Instrument shelves in a rover's rack rest on horizontal bearers, one at the front edge and one at the rear, at a choice of heights. Design the bearer. Its datum is the rack's centre line, on the inner face of the two upright rails that it bridges.

- Rail holes for M5 screws: columns at 158 mm to either side, rows 16 mm apart.
- Flat width between the rails' inner bends: 342 mm.
- The shelf occupies one half of the rack, left or right. Its M5 screws come from above, at 36 and 132 mm from the centre line and 26 mm from the rail face.
- Load on one bearer: up to 39 N in a 3 g knock, at the rear, since the instrument stands nearer that edge of its shelf.
- Screws are driven from the rails' outer side and from above; the far side is out of reach.
- 240 a year.

A standard 40 x 40 x 2 mm angle in 6063-T6 already has the shape: one wall against the rails, one foot under the shelf. It only needs sawing and drilling, which any workshop can do 240 times a year.

I cut it to 340 mm, which leaves 1 mm at each end before the rails' bends. The load is small: even 39 N at mid-span of 316 mm gives 3.1 N m, about 3.6 MPa in this section.

Each end of the wall has two holes, 8 and 24 mm above the underside, to match the 16 mm rows. A shelf that weighs on the foot presses the wall's lower edge against the rail, so one screw in the upper hole, with 24 mm of lever, is enough to keep the bearer from rolling.

The foot has holes at 36 and 132 mm on both sides of the centre, so the same piece serves front and rear, and a shelf in either half. All holes are 6.4 mm for pressed-in M5 nuts, since the far side cannot be reached.

CAD program (FreeCAD, mm):

```python
"""Slide angle."""

import FreeCAD as App
import Part
from FreeCAD import Vector

CLINCH = {4: (5.4, 7.9, 2), 5: (6.4, 8.7, 2), 6: (8.7, 11, 4)}  # hole, body, height


def pairs(*points):
    """Each point and its mirror image in x."""
    return [(side * p[0], *p[1:]) for p in points for side in (1, -1)]


RACK_X = 175
HOLE_LINE = 17
HOLE_X = RACK_X - HOLE_LINE
ANGLE = 40
ANGLE_T = 2
ANGLE_L = 340
ANGLE_HOLE_Z = (8, 24)
SHELF_HOLE_X, SHELF_HOLE_IN = (36, 132), 26

ANGLE_WALL_HOLES = pairs(*[(HOLE_X, z) for z in ANGLE_HOLE_Z])
ANGLE_FOOT_HOLES = pairs(*[(x, SHELF_HOLE_IN) for x in SHELF_HOLE_X])

points = [(0, 0), (ANGLE, 0), (ANGLE, ANGLE_T), (ANGLE_T, ANGLE_T), (ANGLE_T, ANGLE), (0, ANGLE), (0, 0)]
profile = Part.Face(Part.makePolygon([Vector(-ANGLE_L / 2, y, z) for y, z in points]))
angle = profile.extrude(Vector(ANGLE_L, 0, 0))

holes = [Part.makeCylinder(CLINCH[5][0] / 2, ANGLE_T, Vector(x, 0, z), Vector(0, 1, 0)) for x, z in ANGLE_WALL_HOLES]
holes += [Part.makeCylinder(CLINCH[5][0] / 2, ANGLE_T, Vector(x, y, 0)) for x, y in ANGLE_FOOT_HOLES]
angle = angle.cut(holes)

result = angle
Part.show(result)
```
